Thirty of these are needed a year, six to a helicopter. They grip its thin tail boom, either against a fixed saddle or in pairs facing each other.

- Boom: aluminium tube, 30 mm outside, 1.5 mm wall. It must not slip, turn or be dented.
- Two M5 bolts, 20 mm either side of the boom's axis, square to it.
- On the far side from the boom, the same bolts hold a bracket: a silencer's foot or an antenna channel. The channel is 56 mm wide inside its bends.
- At most 25 mm from the boom's axis to the bracket.
- A 2 g landing pulls on it with about 60 N.
- The silencer's foot gets warm.

The piece is half of a split block, milled from 6061-T6 with a half-round seat for the boom. A pair or a saddle completes the circle.

Its split face stays 0.5 mm short of the boom's axis. Two halves thus leave a 1 mm gap, and the bolts always squeeze the tube and never just the blocks. The seat is 15 mm long, which spreads the grip over the thin wall.

The bolt spacing fixes most of the rest. A 5.5 mm hole at 20 mm leaves 2.25 mm of metal beside the tube. At 52 mm long, the block has 3.25 mm outside the hole and 2 mm of play at each side in the channel. It stands 20 mm above the axis, so 5 mm remain over the tube, with a flat top for the bracket. The 60 N is small beside the pull of two M5 bolts.

That pull must be limited, because the blocks never meet and the tube's two walls carry all of it. At the usual 6 N m for an M5 of class 8.8, each bolt pulls with about 6 kN. On 15 x 1.5 mm of wall that is 270 MPa, and the boom, also of 6061-T6, begins to yield. Tighten the bolts to 2 N m, on top of any drag from a locknut. Each then pulls with about 2 kN: 90 MPa in the wall, and together still over sixty times the 60 N.

CAD program (build123d, mm):

```python
"""Boom clamp."""

import math
from build123d import *

PITCH = {2: 0.4, 3: 0.5, 4: 0.7, 5: 0.8, 6: 1.0, 8: 1.25, 10: 1.5}
CORE = {2: 1.6, 3: 2.5, 4: 3.3, 5: 4.2, 6: 5.0, 8: 6.8, 10: 8.5}
CLEAR = {2: 2.4, 3: 3.4, 4: 4.5, 5: 5.5, 6: 6.6, 8: 8.4, 10: 10.2}
CLAMP_PITCH = 40
CLAMP_LENGTH = 52
CLAMP_WIDTH = 15
CLAMP_GAP = 0.5
CLAMP_BOLTS = [(-CLAMP_PITCH / 2, 0), (CLAMP_PITCH / 2, 0)]
BOOM_D = 30
BOOM_CLAMP_HEIGHT = 20
Z = Vector(0, 0, 1)


def tan(degrees):
    return math.tan(math.radians(degrees))


def aim(at, way, x=None):
    """The place at a point whose z axis runs along way."""
    return Location(Plane(at, x_dir=x, z_dir=way))


def down(points, z):
    """Mouths of holes that run down from height z."""
    return [((x, y, z), -Z) for x, y in points]


def up(points, z):
    return [((x, y, z), Z) for x, y in points]


def sink(profile, mouths):
    """Takes a round hollow of (radius, depth) out of the piece being built, at each mouth."""
    section = Face(Wire.make_polygon([(r, 0, z) for r, z in [(0, profile[0][1]), *profile]]))
    hollow = Solid.revolve(section, 360, Axis.Z)
    add([hollow.moved(aim(at, way)) for at, way in mouths], mode=Mode.SUBTRACT)


def drill(mouths, d, depth):
    sink([(d / 2, 0), (d / 2, depth), (0, depth)], mouths)


def tap(mouths, d, depth):
    """A blind thread, with its tap drill three pitches deeper."""
    core, end = CORE[d] / 2, depth + 3 * PITCH[d]
    sink([(d / 2, 0), (d / 2, depth), (core, depth), (core, end), (0, end + core * tan(20))], mouths)


tube = BOOM_D
height = BOOM_CLAMP_HEIGHT

with BuildPart() as half:
    with BuildSketch(Plane.XZ):
        with Locations((0, CLAMP_GAP)):
            Rectangle(CLAMP_LENGTH, height - CLAMP_GAP, align=(Align.CENTER, Align.MIN))
        Circle(tube / 2, mode=Mode.SUBTRACT)
        if height > CLAMP_LENGTH:
            with Locations((0, (height + tube / 2) / 2)):
                RectangleRounded(CLAMP_PITCH - 14, height - tube / 2 - 14, 7, mode=Mode.SUBTRACT)
    extrude(amount=CLAMP_WIDTH / 2, both=True)
    if height > CLAMP_LENGTH:
        tap(down(CLAMP_BOLTS, height) + up(CLAMP_BOLTS, CLAMP_GAP), 5, 12)
    else:
        drill(down(CLAMP_BOLTS, height), CLEAR[5], height)

result = half.part
```
